Live power terminals and their cables fill a drone's tail bay to 43 mm above its tray, and this part covers them from rain, sun and fingers; 120 are made a year. Measured rearward from the craft's centre, the tray ends at 395, with 45 mm corner radii and foam round its edge that should be squeezed to 2 mm; its cheeks stand 179.5 mm from the centreline, lean in 3°, reach 53.5 mm up between 258 and 335, and hold M4 nuts at 298, at heights of 11, 25 and 39; a 2 mm rubber strip lies between the shell and the screws' heads on each side. A foam wall 49.5 high, with rubber cord grips 49 high at its ends and foam behind these in the corners as far as 258, closes the front between 235 and 243, frame and cables need 49 mm of height forward of 288, a 3 mm rubber panel, 140 narrowing to 108 wide, lies flush in the roof from 250 to 292, and a padded clasp presses on the rear face.

A formed shell suits this bay: one tool and a trim, where an injection mould would never earn its cost at 120 a year. The material is ASA, vacuum-formed to a wall of about 1.5 mm, with 3° of draft that also matches the cheeks. The shell has about 2.3 times the area of its plan, so it takes 4 mm sheet, which thins to 1.7 mm on average; 1.5 mm sheet would end under 0.7.

The roof stands 90 mm above the tray and falls to 77 at the rear. Under the rubber panel's recess some 85 mm remain inside, and at the rear, where the roof is lowest, some 75, against the 43 that the cables need, so nothing touches the terminals if the roof is pressed in.

That recess is 3 mm deep with sides at 45°, so it leaves the tool easily, and it runs out to the front edge.

The rim is trimmed at two levels. Round the rear it sits 2 mm above the tray, on the foam. Forward of 288 it steps up to 49 mm, where the front edge presses 0.5 mm into the foam wall and just meets the cord grips; at the sides the cheeks reach 4.5 mm up inside the shell and close the step. Screw holes of 5.5 mm allow for the spread of formed parts.

The part in build123d (millimetres):

```python
"""Tail canopy. y runs rearward from the craft's centre; z is the height above the ground, with the tray's top at 506."""

import functools
import math
from typing import NamedTuple
from build123d import *

PITCH = {3: 0.5, 4: 0.7, 5: 0.8, 6: 1, 8: 1.25}
CLEAR = {3: 3.4, 4: 4.5, 5: 5.5, 6: 6.6, 8: 8.5}
FRAME_H = 60
TRAY_Z = 504
TRAY_T = 2
GASKET_T = 3
GASKET_NIP = 1
CANOPY_HALF_W, CANOPY_WALL, CANOPY_DRAFT, CANOPY_R = 181, 1.5, 3, 7
CANOPY_STEP = (288, 555)  # y and z
STRIP, STRIP_AT, STRIP_PITCH = (18, 44, 2), (298, 531), 14  # the rubber strip under three screws' heads on each side; y and z of its middle
TAIL_START, TAIL_END, TAIL_CORNER_R, TAIL_TOP, TAIL_SLOPE, TAIL_CREASE_R = 238, 395, 45, 596, (325, 583), 30
INSERT_HALF_W, INSERT_Y, INSERT_T = (70, 54), (250, 292), 3
PLUS_Y = (0, 1, 0)


def sin(degrees):
    return math.sin(math.radians(degrees))


def cos(degrees):
    return math.cos(math.radians(degrees))


def tan(degrees):
    return math.tan(math.radians(degrees))


TRAY_TOP = TRAY_Z + TRAY_T
RIM_Z = TRAY_TOP + GASKET_T - GASKET_NIP


class Bore(NamedTuple):
    """A drilled hole. thread: how deep it is tapped; head: its counterbore's diameter and depth; sink: its countersink's diameter."""
    at: tuple
    along: tuple
    d: float
    depth: float
    through: bool = True
    thread: float = 0
    head: tuple = None
    sink: float = 0
    reamed: bool = False


def drills(bores):
    """The room that those holes take."""
    solids = []
    for b in bores:
        mouth = Plane(b.at, z_dir=b.along)
        if b.thread and not b.through:
            solids.append(Solid.make_cylinder((b.d - PITCH[b.d]) / 2, b.depth, mouth))
        solids.append(Solid.make_cylinder(b.d / 2, b.thread or b.depth, mouth))
        if not (b.through or b.thread or b.reamed):
            solids.append(Solid.make_cone(b.d / 2, 0, 0.3 * b.d, mouth.offset(b.depth)))
        if b.head:
            solids.append(Solid.make_cylinder(b.head[0] / 2, b.head[1], mouth))
        if b.sink:
            solids.append(Solid.make_cone(b.sink / 2, b.d / 2, (b.sink - b.d) / 2, mouth))
    return solids


CHEEK_PLANE = Plane((CANOPY_HALF_W - CANOPY_WALL, 0, TRAY_Z), PLUS_Y, (cos(CANOPY_DRAFT), 0, sin(CANOPY_DRAFT)))  # the cheek's outer face
CHEEK_SCREWS = [(STRIP_AT[0], STRIP_AT[1] - TRAY_Z + n * STRIP_PITCH) for n in (-1, 0, 1)]


def tail_plan(grow=0):
    with BuildSketch() as plan:
        with Locations((0, (TAIL_START + TAIL_END) / 2)):
            Rectangle(2 * (CANOPY_HALF_W + grow), TAIL_END - TAIL_START + 2 * grow)
        fillet(plan.vertices().group_by(Axis.Y)[-1], TAIL_CORNER_R + grow)
        fillet(plan.vertices().group_by(Axis.Y)[0], 15 + grow)
    return plan.sketch


def facet_planes(facets, inset):
    """The planes through those points and their mirror images, facing up and out."""
    planes = []
    for points in facets:
        a, b, c = map(Vector, points)
        normal = (b - a).cross(c - a).normalized()
        normal = normal if normal.Z > 0 else -normal
        planes += [Plane(Vector(s * a.X, a.Y, a.Z), z_dir=(s * normal.X, normal.Y, normal.Z)).offset(-inset) for s in ((1, -1) if abs(normal.X) > 1e-6 else (1,))]
    return planes


@functools.cache
def tail_body(inset, skirt):
    grow = skirt * tan(CANOPY_DRAFT) - inset
    with BuildPart() as body:
        extrude(Plane.XY.offset(TRAY_Z - skirt) * tail_plan(grow), TAIL_TOP - TRAY_Z + skirt - inset, taper=CANOPY_DRAFT)
        split(bisect_by=facet_planes([((0, TAIL_SLOPE[0], TAIL_TOP), (1, TAIL_SLOPE[0], TAIL_TOP), (0, TAIL_END, TAIL_SLOPE[1]))], inset)[0], keep=Keep.BOTTOM)
        fillet(body.edges().filter_by(Axis.X).sort_by_distance((0, TAIL_SLOPE[0], TAIL_TOP))[0], TAIL_CREASE_R - inset)
        tops = body.faces().filter_by(lambda f: f.normal_at().Z > 0.9)
        fillet([e for f in tops for e in f.edges() if sum(e in g.edges() for g in tops) == 1], CANOPY_R - inset)
        extrude(Plane.XY.offset(TAIL_TOP - INSERT_T - inset) * insert_outline(0.5 + 0.4 * inset, 30), INSERT_T + 2, taper=-45, mode=Mode.SUBTRACT)
    return body.part


def insert_outline(grow=0, run_out=0):
    (near, far), (start, end) = INSERT_HALF_W, INSERT_Y
    spread = (near - far) / (end - start) * run_out
    with BuildSketch() as outline:
        Polygon((near + spread + grow, start - run_out), (far + grow, end + grow), (-far - grow, end + grow), (-near - spread - grow, start - run_out), align=None)
    return outline.sketch


CANOPY_BORES = [Bore((s * p.X, p.Y, p.Z), (-s * cos(CANOPY_DRAFT), 0, -sin(CANOPY_DRAFT)), CLEAR[4] + 1, CANOPY_WALL + STRIP[2] + 1)
                for s in (1, -1) for screw_at in CHEEK_SCREWS for p in [CHEEK_PLANE.from_local_coords((*screw_at, CANOPY_WALL + STRIP[2]))]]
body = tail_body

with BuildPart() as shell:
    add(body(0, TRAY_Z - RIM_Z))
    add(body(CANOPY_WALL, 5), mode=Mode.SUBTRACT)
    with Locations((0, *CANOPY_STEP)):  # the rim steps up over the frame and the cables
        Box(3 * CANOPY_HALF_W, CANOPY_HALF_W, FRAME_H, align=(Align.CENTER, Align.MAX, Align.MAX), mode=Mode.SUBTRACT)
    add(drills(CANOPY_BORES), mode=Mode.SUBTRACT)

result = shell.part
```
